The drone measures its height with a 40 kHz sonar that looks down through the floor. This part frames the sonar and shapes its beam; 20,000 a year.

Take the sonar's centre as datum, X forward, Z up from the underside, mm. The sonar is 5.2 square. Its face is at Z 1.1 and it hangs from a board whose underside is at Z 2.3. The floor is 0.6 thick, with an opening 10.6 square, corners R1.7. Behind it a power button slides along Z: it is 5.3 wide and its flat end lies at X -4.6. Above the floor the button's flange, 6.7 wide, ends at X -5.4. Neither may rub. Do not reach below Z -1.2, or the button gets hard to find. The sonar must not touch this part, and the part must not fall out.

At 40 kHz a wave is 343 / 40 = 8.6 mm long, wider than the sonar itself. I therefore put a short square horn in front of it, from 5.6 mm at the sonar's face to 8.2 mm at the mouth, 1.9 mm long. The throat leaves 0.2 mm round the sonar.

The part is moulded in black ABS, which bonds well. It goes in from inside: a flange 12.2 mm square and 1 mm thick lies on the floor with 0.8 mm of overlap on three sides, where it is glued. It cannot fall outward. A collar round the sonar stops 0.2 mm short of the board.

The fourth side belongs to the button. A notch 5.5 mm wide clears its body by 0.1 mm, and the flange is cut off at X -5.2, which leaves 0.2 mm to the button's own flange. Outside, the rim slopes from 10.4 to 9 mm and stands 0.8 mm proud.

The model, in CadQuery:

```python
"""Sonar dish."""

import cadquery as cq

FLOOR = 0.6
SONAR_X, SONAR_W, SONAR_Z = -4, 5.2, 1.1
DISH_W, DISH_R, DISH_CREST, DISH_MOUTH, DISH_H = 10.4, 1.6, 9, 8.2, 0.8
DISH_FLANGE, DISH_COLLAR, FLANGE_T = 12.2, 8.2, 1
KEY_W = 5.3
KEY_ROOT_X = -8.6
PLAY = 0.1
BOARD_Z = 2.3


def rounded_square(width, radius, z):
    sketch = cq.Sketch().rect(width, width).vertices().fillet(radius)
    return sketch.moved(cq.Location(cq.Vector(0, 0, z)))


throat = SONAR_W + 4 * PLAY
result = (
    cq.Workplane("XY")
    .placeSketch(
        rounded_square(DISH_CREST, DISH_R - 0.6, -DISH_H),
        rounded_square(DISH_W, DISH_R, 0),
    )
    .loft(ruled=True)
)
for width, radius, z0, z1 in (
    (DISH_W, DISH_R, 0, FLOOR),
    (DISH_FLANGE, DISH_R, FLOOR, FLOOR + FLANGE_T),
    (DISH_COLLAR, 1, FLOOR, BOARD_Z - 2 * PLAY),
):
    result = result.union(
        cq.Workplane("XY").placeSketch(rounded_square(width, radius, z0)).extrude(z1 - z0)
    )

# Horn
seat = rounded_square(throat, 0.5, SONAR_Z)
horn = (
    cq.Workplane("XY")
    .placeSketch(rounded_square(DISH_MOUTH, 0.7, -DISH_H), seat)
    .loft(ruled=True)
)
result = result.cut(horn).cut(cq.Workplane("XY").placeSketch(seat).extrude(BOARD_Z))

# Notch for the key, and room for its flange
notch = (
    cq.Workplane("XY")
    .box(3, KEY_W + 2 * PLAY, 8)
    .translate((KEY_ROOT_X + PLAY - SONAR_X - 1.5, 0, 0))
)
flange_room = (
    cq.Workplane("XY")
    .box(3, DISH_FLANGE, 2, centered=(True, True, False))
    .translate((-DISH_W / 2 - 1.5, 0, FLOOR))
)
result = result.cut(notch).cut(flange_room)
```
